Behind the nose of an air cylinder's gland, a soft U-cup seals a moving 25.4 mm rod, and this piece backs it up. Measured inward from the nose, the gland has a lip 1.5 mm thick with a 29 mm hole, then a 31.75 mm bore; the seal's heel must rest 3.1 mm in. Air at 17.2 bar pushes the seal outward with 490 N. The rod moves at up to 500 mm/s without oil, and its chrome must not be scratched. The piece goes in from the gland's back. Quantity: 5,000 a year, at 5 to 60 °C.

The piece sits next to moving chrome, so it is acetal, which will not score the rod if they touch. Moulding makes the stepped ring in one shot, with the mould parted at the step.

A flange 31.5 mm across and 1.6 mm thick catches behind the gland's lip. It bears there on 119 mm², so 490 N gives 4.1 MPa. A 28.75 mm nose fills the lip's hole and ends flush with the gland, 3.1 mm from the seal's heel. The 25.9 mm bore leaves 0.25 mm a side round the rod: free running, yet narrow enough to support most of the soft heel. The bore's edge is broken by 0.3 mm where the seal rests on it.

CAD program (FreeCAD, mm):

```python
"""Seal retainer: the face under the seal's heel is z = 0, and +Z points outward to the gland's nose."""

import FreeCAD as App
import Part
from FreeCAD import Vector

INCH = 25.4
EDGE = 0.3  # broken edge
SEAL_BORE = 1.25 * INCH
LIP_D, LIP_T = 29, 1.5  # bears the air's thrust on the rod seal
RETAINER_BORE, RETAINER_PLAY, RETAINER_T = 25.9, 0.25, 1.6
RETAINER_D, RETAINER_L = SEAL_BORE - RETAINER_PLAY, RETAINER_T + LIP_T


def rim(part, d, z):
    """The round edge about Z of that diameter, at that height."""
    circles = [e for e in part.Edges if isinstance(e.Curve, Part.Circle)]
    return [e for e in circles if abs(2 * e.Curve.Radius - d) < 1e-3 and (e.Curve.Center - Vector(0, 0, z)).Length < 1e-3]


part = Part.makeCylinder(RETAINER_D / 2, RETAINER_T)
part = part.fuse(Part.makeCylinder((LIP_D - RETAINER_PLAY) / 2, RETAINER_L))
part = part.cut(Part.makeCylinder(RETAINER_BORE / 2, RETAINER_L + 2, Vector(0, 0, -1))).removeSplitter()
part = part.makeChamfer(EDGE, rim(part, RETAINER_BORE, 0))

result = part
Part.show(result)
```
